In the shoulder unit of a powered arm support, a lever turns on a shaft between two bearings. The inner one sits in a frame; this part holds the outer one. It also carries the unit's outer cover. 100 a year for the right side.

Datum: shaft axis, and the plane of the frame's post, with y up the strut and z outward.

- Bearing 8 x 16 x 5 mm, occupying z = 0 to 5. Radial load up to 600 N in any direction.
- The post is 12 mm wide, x = -19 to -7, and ends at y = -55 and -29. It offers M4 threads at (-13, -38) and (-13, -46), and 3 mm dowels at (-13, -32) and (-13, -52).
- The lever sweeps 1 mm below z = 0, so nothing may project inward.
- The cover needs M2.5 threads at (4, 46), (-4.3, -28) and (4.3, -28).
- The cover's inside is at z = 7.4 over the shaft. Beyond the upper screw its end wall slopes in, and at z = 3.5 stands at y = 49.3.
- The part must come off to release the lever, and return to the same alignment.

The bearing hangs 44 mm from the middle of its fixing, so 600 N makes up to 26 N m in the plate's own plane. Dowels 20 mm apart answer that couple and the load itself with up to 1.6 kN, or 190 MPa on the 3 x 2.8 mm of plate that the chamfers of hole and dowel leave. Milled 6061-T6 bears it; a printed plastic plate would not. The dowels also restore the alignment after service, and two M4 screws only clamp.

The plate is 3.5 mm thick. That is too thin for the 5 mm bearing, so a boss 21 mm across rises to 6 mm. The bearing enters from the inner face, and a 1 mm lip with a 14 mm hole stops it going through. The inner face stays flat for the lever.

The outline runs from the post round the boss and narrows to a tip at the cover's upper screw. The tip ends at y = 48.8, which leaves a gap of 0.5 mm to the cover's end wall and 1.5 mm of metal beyond the thread. A tip at y = 49.2 would leave only 0.1 mm, and a printed cover varies by more than that. Milling from both sides gives seat and dowel holes in one set-up, boss and outline in the other.

The model, in FreeCAD:

```python
"""Right cheek."""

import math

import FreeCAD as App
import Part
from FreeCAD import Vector

CLEAR = {2.5: 2.9, 3: 3.4, 4: 4.5, 5: 5.5}  # ISO 273 medium
LEAD = 0.4  # chamfer at the mouth of each seat
FLOAT = 0.01
SLIP = 0.03
CHEEK_BEARING = (8, 16, 5, 10.6)
COVER_SCREWS = [(4, 46), (-4.3, -28), (4.3, -28)]
BOSS_Y = (-55, -28.5)
POST_X = (-19, -7)
POST_Y = -29
POST_SCREWS = [(-13, -38), (-13, -46)]
POST_PINS = [(-13, -32), (-13, -52)]
CHEEK_T = 3.5
CHEEK_BOSS = (21, 6)


def spun(profile):
    """A cutter: the (r, z) profile turned about z."""
    points = [Vector(r, 0, z) for r, z in profile]
    face = Part.Face(Part.makePolygon(points + points[:1]))
    return face.revolve(Vector(0, 0, 0), Vector(0, 0, 1), 360)


def seat(d, depth, x, y):
    """A fitting hole with its lead-in, going up from the underside at (x, y)."""
    cutter = spun([(0, 0), (d / 2 + LEAD, 0), (d / 2, LEAD), (d / 2, depth), (0, depth)])
    return cutter.translated(Vector(x, y, 0))


def rounded(corners, radius):
    """The face of a convex, counterclockwise polygon with its corners rounded."""
    points = [Vector(x, y, 0) for x, y in corners]
    count = len(points)
    normals = []  # outward, one for the side that leaves each corner
    for i in range(count):
        side = points[(i + 1) % count] - points[i]
        normals.append(Vector(side.y, -side.x, 0).normalize())

    arcs = []
    for i in range(count):
        n1, n2 = normals[i - 1], normals[i]
        center = points[i] - (n1 + n2) * (radius / (1 + n1.dot(n2)))
        circle = Part.Circle(center, Vector(0, 0, 1), radius)
        arc = Part.ArcOfCircle(circle, math.atan2(n1.y, n1.x), math.atan2(n2.y, n2.x))
        arcs.append((arc, center + n1 * radius, center + n2 * radius))

    edges = []
    for i, (arc, start, end) in enumerate(arcs):
        edges.append(arc.toShape())
        edges.append(Part.LineSegment(end, arcs[(i + 1) % count][1]).toShape())
    return Part.Face(Part.Wire(edges))


def cheek_outline():
    """Its tip ends 0.5 mm short of the cover's end wall."""
    (tip_x, tip_y), (x, y), r = COVER_SCREWS[0], COVER_SCREWS[2], CHEEK_BOSS[0] / 2 + 1.5
    corners = [(tip_x + 3.6, tip_y + 2.8), (tip_x - 3.6, tip_y + 2.8), (-r, 0), (POST_X[0], POST_Y), (POST_X[0], BOSS_Y[0]), (POST_X[1] + 1, BOSS_Y[0]), (x + 5, y - 3), (r, 0)]
    return rounded(corners, 3.5)


cheek = cheek_outline().extrude(Vector(0, 0, CHEEK_T))
cheek = cheek.fuse(Part.makeCylinder(CHEEK_BOSS[0] / 2, CHEEK_BOSS[1])).removeSplitter()

cheek = cheek.cut(seat(CHEEK_BEARING[1] + FLOAT, CHEEK_BEARING[2], 0, 0))
for x, y in POST_PINS:
    cheek = cheek.cut(seat(3 + SLIP, CHEEK_T, x, y))
for d, spots in ((CHEEK_BEARING[1] - 2, [(0, 0)]), (CLEAR[4], POST_SCREWS), (2.5, COVER_SCREWS)):
    for x, y in spots:
        cheek = cheek.cut(Part.makeCylinder(d / 2, CHEEK_BOSS[1] + 2, Vector(x, y, -1)))

result = cheek
Part.show(result)
```
